This shaft turns a servo's motion into a slide's travel: 10 mm a turn, right-handed, at up to 2,700 rpm, with 1.27 N m and up to 3,100 N of thrust either way. Measure x from the rail's middle.

The nut runs 3.175 mm balls on a 15.75 mm circle. With its wipers it sweeps x -201 to 91. A second block has a 17 mm bore.

Thrust bearings, 10 mm bore, fill x -238 to -222, with a loose 10 mm long collar on either side. Outside these, an M10 × 1 lock nut fills x -258 to -248. At the other end a 10 × 8 bearing starts at x 220, with a DIN 471 circlip behind it. Customers' 8 mm couplings go on both ends, out to x -285 and 278.

We have no thread grinder, thread roller or straightening press. Make 1,000 a year.

Without thread rolling or grinding, the groove has to be chased on a lathe. C45 cuts well soft and then takes induction hardening. The shaft is straightened by hand to 0.03 mm run-out, the journals are ground and the groove is polished. Distortion from the quench stays in the lead, so I claim no lead class.

The body is 15 mm across, and a gothic-arch groove leaves about 12.5 mm at its root. It runs from x -212 to 220. The shoulder at -212 seats the inner collar.

The bearings must pass over the M10 thread, so its crest is turned to 9.96 mm; the model draws it at the nominal 10 mm. An 8.4 mm relief behind the thread lies under the outer collar. It is the weakest section in thrust: 3,100 / 55.4 = 56 MPa. The far journal is 0.01 mm over size for a press fit and grooved for the circlip. Both tips are plain 8 mm h7, with centres for turning and grinding.

The model, in FreeCAD:

```python
"""Ball screw. It lies along z: z here is the brief's x, from the rail's middle."""

import math

import FreeCAD as App
import Part
from FreeCAD import Vector

RAIL_L = 440
EDGE = 0.5  # broken edges and lead-ins
SCREW_D, LEAD, BALL_CIRCLE, NUT_BALL = 15, 10, 15.75, 3.175
ARCH_R, BACKLASH = 1.75, 0.015  # the backlash is set by picking the balls' size
ARCH_SHIFT = (ARCH_R - NUT_BALL / 2) / math.sqrt(2) - BACKLASH / 8  # gothic arch, square to the helix: two arcs, each centred this far off the ball, along and across
TIP_D, TIP_ENDS = 8, (-285, 278)  # h7, for a coupling or pulley
JOURNAL_D = 10  # h5 under the clamped pair
FLOATING_JOURNAL_D = JOURNAL_D + 0.01  # a press fit for the 6000 bearing
LOCK_THREAD_L = 13.5
LOCK_RELIEF_D = 8.4
LOCK_RELIEF_W = 2
CLIP_GROOVE_D, CLIP_GROOVE_W = 9.6, 1.1  # DIN 471, 10 x 1
CENTRE_D, CENTRE_DEEP = 3.5, 3  # 60 degree centres
LEAD_ANGLE = math.atan(LEAD / (math.pi * BALL_CIRCLE))
FLOATING_T = 12
BEARING_W = 8
SHOULDER_T = 2
COLLAR_L = 10
LOCK_L = 10
PAIR_X = -RAIL_L / 2 - SHOULDER_T  # inner face of the bearing pair
THREAD_ENDS = (PAIR_X + COLLAR_L, RAIL_L / 2)
LOCK_X = PAIR_X - 2 * BEARING_W - COLLAR_L  # the lock nut's face
JOURNAL_ENDS = (LOCK_X - LOCK_L - 2, RAIL_L / 2 + FLOATING_T + 2)
CLIP_X = RAIL_L / 2 + BEARING_W
SIDES = (-1, 1)


def arch_depth():
    """From the ball's centre to the bottom of a gothic arch."""
    return math.sqrt(ARCH_R**2 - ARCH_SHIFT**2) - ARCH_SHIFT


def ball_groove(way):
    """One turn of the gothic arch about z, from the x axis: way -1 for the screw, +1 for the nut. Its section stands square to the balls' path."""
    r = BALL_CIRCLE / 2
    half = ARCH_R - ARCH_SHIFT

    def at(out, across):
        return Vector(r + out, across * math.sin(LEAD_ANGLE), -across * math.cos(LEAD_ANGLE))

    middle = (math.pi / 2 + math.asin(ARCH_SHIFT / ARCH_R)) / 2  # halfway round each arc
    mid_out = way * (ARCH_R * math.cos(middle) - ARCH_SHIFT)
    mid_across = ARCH_R * math.sin(middle) - ARCH_SHIFT
    lips = [at(-way * ARCH_SHIFT, s * half) for s in SIDES]
    mids = [at(mid_out, s * mid_across) for s in SIDES]
    bottom = at(way * arch_depth(), 0)
    section = Part.Wire([
        Part.Arc(lips[0], mids[0], bottom).toShape(),
        Part.Arc(bottom, mids[1], lips[1]).toShape(),
        Part.LineSegment(lips[1], lips[0]).toShape(),
    ])
    path = Part.Wire(Part.makeHelix(LEAD, LEAD, r).Edges)
    return path.makePipeShell([section], True, True)


def screw_profile():
    """Radius and place of each corner of the turned shaft, from the fixed end."""
    tip, journal, seat, body = TIP_D / 2, JOURNAL_D / 2, FLOATING_JOURNAL_D / 2, SCREW_D / 2
    relief = JOURNAL_ENDS[0] + LOCK_THREAD_L
    return [
        (tip - EDGE, TIP_ENDS[0]), (tip, TIP_ENDS[0] + EDGE), (tip, JOURNAL_ENDS[0]),
        (journal, JOURNAL_ENDS[0] + journal - tip),
        (journal, relief), (LOCK_RELIEF_D / 2, relief), (LOCK_RELIEF_D / 2, relief + LOCK_RELIEF_W), (journal, relief + LOCK_RELIEF_W),
        (journal, THREAD_ENDS[0]), (body - EDGE, THREAD_ENDS[0]), (body, THREAD_ENDS[0] + EDGE),
        (body, THREAD_ENDS[1] - EDGE), (body - EDGE, THREAD_ENDS[1]), (seat, THREAD_ENDS[1]),
        (seat, CLIP_X), (CLIP_GROOVE_D / 2, CLIP_X), (CLIP_GROOVE_D / 2, CLIP_X + CLIP_GROOVE_W), (seat, CLIP_X + CLIP_GROOVE_W),
        (seat, JOURNAL_ENDS[1] - EDGE), (seat - EDGE, JOURNAL_ENDS[1]), (tip, JOURNAL_ENDS[1]),
        (tip, TIP_ENDS[1] - EDGE), (tip - EDGE, TIP_ENDS[1]),
    ]


groove = ball_groove(-1)
turns = range(math.floor(THREAD_ENDS[0] / LEAD), math.ceil(THREAD_ENDS[1] / LEAD) + 1)
corners = [
    (0, TIP_ENDS[0] + CENTRE_DEEP), (CENTRE_D / 2, TIP_ENDS[0]), *screw_profile(),
    (CENTRE_D / 2, TIP_ENDS[1]), (0, TIP_ENDS[1] - CENTRE_DEEP),
]
points = [Vector(x, 0, z) for x, z in corners]
profile = Part.Face(Part.makePolygon(points + points[:1]))
screw = profile.revolve(Vector(0, 0, 0), Vector(0, 0, 1), 360)
for k in turns:
    screw = screw.cut(groove.translated(Vector(0, 0, k * LEAD)))

result = screw
Part.show(result)
```
